When a user loads a label roll, the two sprung roll holders must stay apart. A small pawl on the right-hand holder does this. Origin: the pawl's pivot at the holder's outer face; x outward, y rearward.

The pivot is a peg 6.2 across and 5 long, with an 8 mm washer screwed on its end. The notched rim lies from y 17 to 20.1, its top 5.5 below the pivot. Notches are 1.25 apart and 0.8 deep; each has an upright wall on its inner side, 0.25 of flat, then a slope outward over 0.75.

The holder must pull outward freely, clicking over the notches, and hold 30 N inward. Thrown over by the thumb through 150°, the pawl must rest on the holder, whose top is 4.5 above the pivot and whose rear edge is at y 8. Thumbs will be careless with it. One per printer, 50,000 a year.

The load comes sideways: 30 N along the peg, at a tooth about 18.5 from it. That bends the arm across its thickness, so thickness counts most. I make the arm 3 thick, 8.8 high at the pivot and 5.3 at the tooth. Where it leaves the eye, 30 x 14 on about 11.8 mm³ gives 36 MPa, roughly half of what acetal bears. Acetal also slides well over the notches, and it moulds in one pull along the peg.

The same load tries to tip the pawl on its peg, so the eye is 4.7 long, with a bore of 6.4, and the washer backs it.

The tooth is upright on its inner side, with a 0.23 edge that fits the notch's flat. Its outer side slopes at about the notch's angle, so an outward pull lifts it over.

A tab reaches 8 inward behind the holder for the thumb. Thrown over, that tab comes down on the holder's top and stops the pawl.

CAD program (CadQuery, mm):

```python
"""Width lock. A pawl on the right holder. Down, it holds the holders open to load a roll or guide folded stock; thrown over, it lies on the holder."""

from math import radians, tan
import cadquery as cq

DECK = 82
DRAFT = 0.6
ROLL_Z = 64
LOCK_Z = 23.5
LOCK_L = 20
LOCK_T = 3
LOCK_HUB = 4.7
LOCK_PEG = 6.2
LOCK_EYE = 9
LOCK_ROOT = 8.8
NOTCH_DEPTH = 0.8
NOTCH_LAND = 0.25

tip, tooth = DECK - NOTCH_DEPTH - ROLL_Z - LOCK_Z, LOCK_L - 3.5

lock = (
    cq.Workplane("YZ")
    .polyline([(0, -LOCK_ROOT / 2), (tooth, -2.5), (tooth, tip), (LOCK_L, tip), (LOCK_L, 2.5), (0, LOCK_ROOT / 2)])
    .close()
    .extrude(LOCK_T)
    .edges(cq.selectors.NearestToPointSelector((LOCK_T / 2, tooth, -2.5)))
    .fillet(0.6)
)

eye = cq.Workplane("YZ").circle(LOCK_EYE / 2).extrude(LOCK_HUB, taper=DRAFT)

# thumb tab
less = 8 * tan(radians(DRAFT))
tab = (
    cq.Workplane("YZ", origin=(0, LOCK_L - 3.5, 1.5))
    .rect(7, 2)
    .workplane(offset=-8)
    .rect(7 - 2 * less, 2 - 2 * less)
    .loft(ruled=True)
)

# bevel across the tip of the tooth
bevel = (
    cq.Workplane("XZ", origin=(0, LOCK_L, 0))
    .polyline([(LOCK_T, tip), (NOTCH_LAND - 0.02, tip), (LOCK_T, tip + 3.1)])
    .close()
    .extrude(LOCK_L - tooth)
)

peg_hole = cq.Workplane("YZ").circle((LOCK_PEG + 0.2) / 2).extrude(LOCK_HUB)

result = lock.union(eye).union(tab).cut(bevel).cut(peg_hole)
```
